Please draw the input shaft of a 3:1 spur stage in a robot's wrist. Positions run along the shaft from the back of a bearing plate.

From behind, a hub with a 19 mm bore and a keyway for a 6 x 6 mm key covers everything up to -42 mm. A 6004 bearing (20 mm bore) stands from 1.5 to 13.5 mm, and a seal for a 26 mm track from 14 to 20 mm, with gear oil ahead of it. The shaft is pushed in from the oil side, through seal and bearing. A 6002 bearing (15 mm bore) stands from 48 to 57 mm.

The driven gear has 75 teeth of module 1.5. It lies 75 mm to the side, between 25 and 43 mm. The room round the shaft is 44 mm across, from 20 to 48 mm.

It sees 13 Nm at peak, both ways, and about 3,800 rpm. One goes into each robot, and we build 300 a year.

Twenty-five teeth give both the ratio and the 75 mm distance. Their tips measure 40.5 mm and turn in the 44 mm room with 1.75 mm to spare. I cut them into the shaft itself, so there is no joint to work loose under reversing torque. They are 22 mm wide and overlap the gear by 2 mm at either side.

The seal track is 26 mm across, below the tooth roots at 33.75 mm, so the hob passes over it without touching. Its end forms the shoulder for the 20 mm bearing seat. A cone there, 2.5 mm long, spreads the seal's lip as the shaft is pushed in.

Teeth and seal track both need a hard skin, so I take 16MnCr5. It is turned, key-seated, hobbed and case-hardened, and then the seats and the seal track are ground. The track is plunge-ground, without feed along the shaft, because spiral marks would carry oil past the lip. The stub reaches back to -73 mm, which puts 31 mm of it in the hub, with a 25 mm key.

CAD program (FreeCAD, mm):

```python
"""J4 pinion shaft."""

import math
import FreeCAD as App
import Part
from FreeCAD import Vector


class Round:
    """A turned shape along z: steps (diameter, up to z) outside, and the edges (diameter, z) that lead a seal on."""
    def __init__(self, start, outside, edge=0.5, leads=()):
        self.start = start
        self.outside = outside
        self.edge = edge
        self.leads = leads


class Gear:
    def __init__(self, module, teeth, start, end):
        self.module = module
        self.teeth = teeth
        self.start = start
        self.end = end
        self.radius = module * teeth / 2
        self.tip = module * (teeth + 2)


class Key:
    """A parallel key, DIN 6885 A, and the depth of its seat."""
    def __init__(self, width, height, length, sunk):
        self.width = width
        self.height = height
        self.length = length
        self.sunk = sunk


def polar(radius, angle):
    return radius * math.cos(math.radians(angle)), radius * math.sin(math.radians(angle))


TIGHT = 0.01
BACKLASH = 0.1
MOTOR_KEY = Key(6, 6, 25, 3.5)
WRIST_SHAFT = 20
JOURNAL = WRIST_SHAFT + TIGHT
B6002 = (15, 32, 9)
B6004 = (20, 42, 12)
SEAL_TRACK = 26
SEAL_LEAD = 1.25, 2.5  # DIN 3760 lead-in cone: its rise and its length
MOTOR_SHAFT = 19
J4_PINION = Gear(1.5, 25, 23, 45)
GEAR_FLOOR = 48
PLATE_LIP = 1.5
INPUT_END = -73
INPUT_SHOULDER = -41
INPUT_STUB = (MOTOR_SHAFT - 0.02, INPUT_SHOULDER), (JOURNAL, PLATE_LIP + B6004[2])
INPUT_TIP = (19, GEAR_FLOOR), (B6002[0] + TIGHT, GEAR_FLOOR + B6002[2])
INPUT_LEAD = (SEAL_TRACK, INPUT_STUB[-1][1]),
J4_SHAFT = Round(INPUT_END, (*INPUT_STUB, (SEAL_TRACK, J4_PINION.start), (J4_PINION.tip, J4_PINION.end), *INPUT_TIP), edge=0.3, leads=INPUT_LEAD)


def spun(points):
    """The outline (radius, z), revolved."""
    outline = [Vector(r, 0, z) for r, z in points]
    face = Part.Face(Part.makePolygon(outline + outline[:1]))
    return face.revolve(Vector(0, 0, 0), Vector(0, 0, 1), 360)


def contour(shape):
    """Points (diameter, z) along the outside of a turned shape, with its edges broken."""
    steps, points, z0 = shape.outside, [], shape.start
    for k, (d, z1) in enumerate(steps):
        for z, way, other in ((z0, 1, k - 1), (z1, -1, k + 1)):
            rise = (d - steps[other][0]) / 2 if 0 <= other < len(steps) else math.inf
            drop, run = SEAL_LEAD if (d, z) in shape.leads else (shape.edge, shape.edge)
            points += [(d - 2 * drop, z), (d, z + way * run)][::way] if rise > drop else [(d, z)]
        z0 = z1
    return points


def turned(shape):
    points = [(d / 2, z) for d, z in contour(shape)]
    return spun(points + [(0, shape.outside[-1][1]), (0, shape.start)])


def key_seat(d, z, key):
    x, r = d / 2 - key.sunk, key.width / 2
    low, high = z - key.length / 2 + r, z + key.length / 2 - r
    slot = Part.Wire([
        Part.LineSegment(Vector(x, -r, low), Vector(x, -r, high)).toShape(),
        Part.Arc(Vector(x, -r, high), Vector(x, 0, high + r), Vector(x, r, high)).toShape(),
        Part.LineSegment(Vector(x, r, high), Vector(x, r, low)).toShape(),
        Part.Arc(Vector(x, r, low), Vector(x, 0, low - r), Vector(x, -r, low)).toShape(),
    ])
    return Part.Face(slot).extrude(Vector(key.height, 0, 0))


def half_tooth(module, teeth, radius):
    """Half the angle, in degrees, that an involute tooth of 20 degrees spans at that radius."""
    involute = lambda a: math.tan(a) - a
    pitch, pressure = module * teeth / 2, math.radians(20)
    at_radius = math.acos(min(1, pitch * math.cos(pressure) / radius))
    return math.degrees((math.pi * module / 2 - BACKLASH) / 2 / pitch + involute(pressure) - involute(at_radius))


def spline(points):
    curve = Part.BSplineCurve()
    curve.interpolate(points)
    return curve.toShape()


def toothed(flank, teeth, z):
    """A gear's outline from one flank, given as (radius, half angle) from root to tip."""
    edges = []
    for k in range(teeth):
        rise, fall, following = (
            [Vector(*polar(r, 360 * (k + step) / teeth + way * a), z) for r, a in flank]
            for step, way in ((0, -1), (0, 1), (1, -1))
        )
        edges += [
            spline(rise),
            Part.LineSegment(rise[-1], fall[-1]).toShape(),
            spline(fall[::-1]),
            Part.LineSegment(fall[0], following[0]).toShape(),
        ]
    return Part.Wire(edges)


def hobbed(gear):
    # The flanks stay as hobbed and case-hardened, for want of a gear grinder
    radii = [gear.radius + gear.module * k for k in (-1.25, -0.9, -0.5, 0, 0.5, 1.1)]
    teeth = toothed([(r, half_tooth(gear.module, gear.teeth, r)) for r in radii], gear.teeth, gear.start)
    width = gear.end - gear.start
    blank = Part.makeCylinder(gear.tip / 2 + 2, width, Vector(0, 0, gear.start))
    return blank.cut(Part.Face(teeth).extrude(Vector(0, 0, width)))


HUB_KEY = (MOTOR_SHAFT, -56, MOTOR_KEY)

part = turned(J4_SHAFT)
part = part.cut(key_seat(*HUB_KEY))
part = part.cut(hobbed(J4_PINION))

result = part.removeSplitter()
Part.show(result)
```
